End piece for an air bellows that curls a finger. Datum: x = 0 where the knob at the bellows' end begins, x toward the fingertip, cloth face at z = 0.
- Bellows on an axis at z = 14.5: the last 19 mm fold ends at x = -2.0, then plain tube 10.5 across, then a closed knob 12.5 across from x = 0 to 3.5.
- It pushes with 16 N toward the fingertip, and pulls back with 6.5 N under vacuum.
- Strip below, of TPU: a tooth from x = -7.5 to 12, top at z = 6.5, hollowed 18.9 across on the bellows' axis for the folds, with windows 12 wide at x = -3.9 to -0.1 and 7.9 to 9.9. Below z = 3.8 they widen to 13.8, and the front one runs on under a closed bridge to x = -5.9.
- The strip hinges at x = -8.4, z = 3.0. The part behind has stops at y = ±8.1, z = 7.5, to be met midway at 6° of backward bend.
- Removable for service. 150,000 a year.

The tooth takes the push at about z = 5, 9.5 mm below the axis, so the cap tries to tip forward: 16 x 9.5 = 152 N mm, which over the 15 mm from nose to hooks lifts the front legs with about 10 N. Barbs alone could work loose under that at every stroke. The front legs therefore have hooks that reach 2 mm back under the bridge, with a gusset at each root. The rear pair only clips down. Vacuum tips the cap the other way: 6.5 x 9.5 = 62 N mm, which over the 16 mm from the tooth's end, where the horns come to rest, to the rear legs lifts these with about 4 N. Only their barbs, 1.8 mm long, hold against it, so a trial over a glove's life of strokes must show that they stay in.

The fold bears on a flat front face. Behind it, a 10.9 mm slot takes the plain tube, and the 12.5 mm knob sits in the bay beyond, so vacuum pulls on a shoulder 0.8 mm wide. Two horns meet the stops of the part behind.

It is an ABS shell, 17 mm wide with 1.7 mm walls, a rounded crown and a nose sloping at 18°. The mould parts at the face, and one slide from below forms the bay between the legs.

The model, in build123d:

```python
"""Tip cap. Its slot takes the bellows behind the knob, by which vacuum pulls."""

import math
from build123d import *

DRAFT = 1
BORE_DRAFT = 0.5
PITCH = 16.8  # from each part clipped on the strip to the next
STRIP_T = 1.2
SADDLE_H = 6.5
TONGUE_T = 2.4
HINGE_Z, AXIS_Z = TONGUE_T + STRIP_T / 2, 14.5  # a digit bends in the strip's web, half way up the teeth
LEVER = AXIS_Z - HINGE_Z
BACKWARD = 6  # degrees by which each group of folds is drawn back when its stop horns meet, as drawn
BELLOWS_D = 19
ROOT_D = 10.5
ROOT_R = 0.6
FOLDS, FOLD_PITCH = 4, 3.2  # strained 16% at a finger's full travel and working pressure, 21% if it runs on into the palm at the highest
FOLDS_L = FOLDS * FOLD_PITCH
SPAN = PITCH * math.cos(math.radians(BACKWARD / 2)) - 2 * LEVER * math.sin(math.radians(BACKWARD / 2))  # the same along the bellows' axis
LAND = (SPAN - FOLDS_L) / 2  # plain tube at each end of a group of folds
FACE = LAND + ROOT_R  # from x = 0 to the flank of the last fold
HORN_W, HORN_T, HORN_Y, HORN_Z = 2, 1.6, 8.1, SADDLE_H + 1
COLLAR_D = 17
SEAT_PLAY = 0.1
FOOT_L, FOOT_W, LEG_T, LEG_Z, CATCH, CATCH_Z = 6, 12, 1.6, 2.6, 0.8, 3.8  # the clip's legs and barbs
BODY_Z, SHELL_T = SADDLE_H + 0.2, 1.7  # underside and wall of the cap
CAP_NOSE, CAP_TOP, CAP_SLOPE = 10, 23.5, 18
CAP_FEET = [(-3.8, -0.2), (8, 9.8)]
HOOK_L, HOOK_ROOT = 2, 0.3  # the thrust of the folds levers the cap, so its front legs are hooked under a closed bridge; a bevel fills the hook's root
GUSSET_L = 1  # from the top of those legs up to the face, under the round of the first crest


def turned(points, plane=Plane.XY):
    """A solid of revolution from (along, radius) points: about x, or on Plane.ZX about z."""
    with BuildPart() as part:
        with BuildSketch(plane) as profile:
            with BuildLine():
                Polyline(*points, close=True)
            make_face()
        revolve(profile.sketch, axis=Axis(plane.origin, plane.x_dir))
    return part.part


def on_axis(x, side=1):
    """The plane across the folds ahead of x = 0 (side 1) or behind it (-1), at x along their axis."""
    return Plane((0, 0, AXIS_Z), z_dir=(side, 0, math.tan(math.radians(BACKWARD / 2)))).offset(x)


THROAT = FOOT_W - 2 * LEG_T


def legs(span, top=BODY_Z + 0.6):
    """Two barbed legs over a span of x, drafted from its start; cut down to CATCH_Z they are hooks."""
    y = FOOT_W / 2
    with BuildPart() as pair:
        with BuildSketch(Plane.YZ.offset(span[0])) as profile:
            Polygon((y - LEG_T, LEG_Z), (y - 0.2, LEG_Z), (y + CATCH, CATCH_Z - 0.4), (y + CATCH, CATCH_Z), (y, CATCH_Z), (y, AXIS_Z), (y - LEG_T, AXIS_Z), align=None)
            mirror(about=Plane.YZ)
        extrude(profile.sketch, amount=abs(span[1] - span[0]), dir=(math.copysign(1, span[1] - span[0]), 0, 0), taper=DRAFT)
        split(bisect_by=Plane.XY.offset(top), keep=Keep.BOTTOM)
    return pair.part


def slot(d, span):
    """A seat on the axis for something d across, open downward; a bellows snaps in between the legs."""
    with BuildPart() as room:
        with BuildSketch(Plane.YZ.offset(span[0])) as profile:
            with Locations((0, AXIS_Z)):
                Circle(d / 2 + SEAT_PLAY)
                Rectangle(min(d + SEAT_PLAY, THROAT), AXIS_Z, align=(Align.CENTER, Align.MAX))
        extrude(profile.sketch, amount=span[1] - span[0], dir=(1, 0, 0))
    return room.part


def crest_room():
    """The room for the fold next to the cap. Its cone leaves a gusset at the root of each front leg."""
    r = BELLOWS_D / 2
    return Pos(Z=AXIS_Z) * turned([(-PITCH / 2, 0), (-PITCH / 2, r + SEAT_PLAY), (-FACE - GUSSET_L, r), (GUSSET_L - FACE, r - 2 * GUSSET_L), (GUSSET_L - FACE, 0)])


def horns():
    """Two spurs toward -x, under the sides of the folds. They meet those of the part behind, so that vacuum can't bend the finger further back."""
    with BuildPart() as spurs:
        with BuildSketch(Plane.YZ) as root:
            with Locations([(y, HORN_Z) for y in (-HORN_Y, HORN_Y)]):
                RectangleRounded(HORN_W, HORN_T, 0.4)
        extrude(root.sketch, amount=PITCH / 2, dir=(-1, 0, 0), taper=BORE_DRAFT)
        split(bisect_by=on_axis(SPAN / 2 - 0.01, -1), keep=Keep.BOTTOM)
    return spurs.part


NOSE = Plane((CAP_NOSE, 0, BODY_Z), z_dir=(1, 0, math.tan(math.radians(CAP_SLOPE))))
CAP = dict(top=CAP_TOP, crown=6.5, end=NOSE, feet=CAP_FEET, seat=ROOT_D + 0.2)


def bay(top, crown, end, feet, **_):
    """The room in the cap, open downward between its two pairs of legs."""
    with BuildPart() as room:
        with BuildSketch(Plane.XY.offset(BODY_Z)) as plan:
            with Locations((feet[0][1], 0)):
                Rectangle(feet[1][0] - feet[0][1], COLLAR_D - 2 * SHELL_T, align=(Align.MIN, Align.CENTER))
        extrude(plan.sketch, amount=top - SHELL_T - BODY_Z, taper=BORE_DRAFT)
        fillet(room.edges().group_by(Axis.Z)[-1].filter_by(Axis.X), max(crown - SHELL_T, 0.5))
        split(bisect_by=end.offset(0.1 - SHELL_T), keep=Keep.BOTTOM)
    return room.part


def end_shell(top, crown, end, feet, seat):
    """The cap, with the folds toward -x. They bear on its face."""
    with BuildPart() as shell:
        with BuildSketch(Plane.YZ.offset(-FACE - 1)) as outline:
            with Locations((0, BODY_Z)):
                Rectangle(COLLAR_D, top - BODY_Z, align=(Align.CENTER, Align.MIN))
            fillet(outline.vertices().group_by(Axis.Y)[-1], crown)
        extrude(outline.sketch, amount=end.origin.X + FACE + 2, taper=DRAFT)
        split(bisect_by=end, keep=Keep.BOTTOM)
        split(bisect_by=on_axis(FACE - 0.05, -1), keep=Keep.BOTTOM)
        with BuildPart(mode=Mode.PRIVATE) as front:
            add([*[legs((-FACE - 0.5, x), BODY_Z + 2 * GUSSET_L) for x in feet[0]], legs((-FACE - 0.5, feet[0][0] - HOOK_L), CATCH_Z - SEAT_PLAY)])
            add(legs((-FACE - 0.5, feet[0][0] - HOOK_L)).split(Plane((feet[0][0] - HOOK_ROOT, 0, CATCH_Z - SEAT_PLAY), z_dir=(1, 0, -1))))
            add(crest_room(), mode=Mode.SUBTRACT)
        add([front.part, legs(feet[1]), horns()])
        add([bay(top, crown, end, feet), slot(seat, (-FOOT_L, 0))], mode=Mode.SUBTRACT)
    return shell.part


result = end_shell(**CAP)
```
